We need the ring that covers the joint round a toy robot's waist and makes it look like a belt, front and back. Datum: the robot's upright axis, heights from the floor, mm.

Below is a bowl with a rim of radius 23.3, whose top is at 41.5. Above is a lid, also of radius 23.3, with its underside at 42.7 and its top at 43.9. From the lid four screw bosses, Ø5.2, hang down to 42 at (±17.5, ±11). So do four ribs, radius 21 to 23.25, each from 32° to 66° off the sideways axis. Wheels inside reach radius 21.6.

The robot's body, radius 24, starts at 43.9 and lifts off upward. At both sides, 7.3 mm either way of the sideways axis, its shoulders hang down outside the ring and leave radius 25.4. The ring mustn't turn or come loose when the toy is dropped. 200,000 a year.

The gap between bowl and lid, 41.5 to 42.7, is the place to hold the ring. A flange 1.2 mm thick is clamped there, so the belt needs no fastener of its own. The flange is notched for the lid's bosses and ribs, and those notches also stop it turning. It begins at radius 22.2, outside the wheels.

The band is 3.6 mm high, with a 23.5 mm inner radius and a 25 mm outer one. That leaves 0.2 mm round the rims and 0.4 mm under the shoulders.

The look comes from raised plates: a buckle with two straps in front, a loop at 40° on each side of it and a clasp behind, all away from the shoulders. Some are taller than the band and overlap the body, so their backs are cut to radius 24.4 or more and the body lifts past them. It is moulded in ABS, parted at half its height, so that plates and flange need no slides.

The model, in FreeCAD:

```python
"""Belt."""

import FreeCAD as App
import Part
from FreeCAD import Vector

PLAY = 0.2
UP = Vector(0, 0, 1)
SIDES = (1, -1)
WAIST_R = 24
BELT_R, BELT_BOTTOM, BELT_TOP, RIM_R = 25, 40.3, 43.9, 23.3
BELT_Z = (BELT_BOTTOM + BELT_TOP) / 2
LIP_R, LIP_TOP, DECK_BOTTOM = 22.1, 41.5, 42.7
BUCKLE, STRAP, STRAP_X, BUCKLE_BAR = (18, 6, 25.7), (3, 6.9, 26.3), 4.8, (7, 2.2, 26)  # width, height, reach
CLASP, CLASP_RIB, CLASP_RIB_X = (15, 5.2, 25.6), (2, 3.8, 26.1), 3.5
LOOP, LOOP_EDGE, LOOP_ANGLE, BUCKLE_CROWN_R = (5, 4.4, 25.5), (0.8, 4.7, 25.8), 40, 45
DECK_SCREWS = [(a * 17.5, b * 11) for a in SIDES for b in SIDES]
DECK_WELL_D = 3.5
BRIDGE_R, BRIDGE_ANGLES = 21, (32, 66)


def ring(inner, outer, bottom, top):
    height = top - bottom
    base = Vector(0, 0, bottom)
    return Part.makeCylinder(outer, height, base).cut(Part.makeCylinder(inner, height, base))


def double_cone(middle_r, end_r, y=0):
    """Two cones that meet at the belt's mid-height."""
    lower = Part.makeCone(end_r, middle_r, 5, Vector(0, y, BELT_Z - 5))
    upper = Part.makeCone(middle_r, end_r, 5, Vector(0, y, BELT_Z))
    return lower.fuse(upper)


def belt_fitting(size, r, x=0, crown=BUCKLE_CROWN_R):
    """A raised plate on the front of the belt, with a crowned face."""
    width, height, reach = size
    plate = Part.makeBox(width, 10, height, Vector(x - width / 2, -28, BELT_Z - height / 2))
    if r:
        plate = plate.makeFillet(r, [e for e in plate.Edges if e.BoundBox.YLength > 9])
    face = double_cone(crown, crown - 0.1, crown - reach)
    back = double_cone(WAIST_R + 2 * PLAY, WAIST_R + 3 * PLAY)
    return plate.common(face).cut(back)


def bridges(outside, bottom, top, more=0):
    """Four arcs, one for each of the lid's ribs."""
    start, end = BRIDGE_ANGLES
    base = Vector(0, 0, bottom)
    arc = Part.makeCylinder(outside, top - bottom, base, UP, end - start + 2 * more)
    arc = arc.cut(Part.makeCylinder(BRIDGE_R, top - bottom, base))
    return [arc.rotated(Vector(), UP, turn + angle - more) for turn in (0, 180) for angle in (start, -end)]


inside = RIM_R + PLAY

# A flange is clamped between bowl and lid; notches round the lid's screw bosses and ribs keep it from turning
part = ring(LIP_R + 0.1, inside + 0.5, LIP_TOP, DECK_BOTTOM)
for x, y in DECK_SCREWS:
    part = part.cut(Part.makeCylinder((DECK_WELL_D + 1.8) / 2, DECK_BOTTOM - LIP_TOP, Vector(x, y, LIP_TOP)))
for bridge in bridges(BELT_R, BELT_BOTTOM, BELT_TOP, 0.5):
    part = part.cut(bridge)

band = Part.makeCylinder(BELT_R, BELT_TOP - BELT_BOTTOM, Vector(0, 0, BELT_BOTTOM))
band = band.makeFillet(0.5, [e for e in band.Edges if isinstance(e.Curve, Part.Circle)])
band = band.cut(Part.makeCylinder(inside, BELT_TOP - BELT_BOTTOM, Vector(0, 0, BELT_BOTTOM)))
part = band.fuse(part).removeSplitter()

buckle = [belt_fitting(BUCKLE, 1), belt_fitting(BUCKLE_BAR, 0)] + [belt_fitting(STRAP, 0.5, s * STRAP_X) for s in SIDES]
part = part.multiFuse(buckle).removeSplitter()

loop = [belt_fitting(LOOP, 0.5, crown=LOOP[2]), *(belt_fitting(LOOP_EDGE, 0.3, s * (LOOP[0] / 2 - 0.3), LOOP_EDGE[2]) for s in SIDES)]
part = part.multiFuse([p.rotated(Vector(), UP, s * LOOP_ANGLE) for s in SIDES for p in loop]).removeSplitter()

clasp = [belt_fitting(CLASP, 1.8, crown=30), *(belt_fitting(CLASP_RIB, 0.5, s * CLASP_RIB_X, 30) for s in SIDES)]
part = part.multiFuse([p.rotated(Vector(), UP, 180) for p in clasp]).removeSplitter()

result = part
Part.show(result)
```
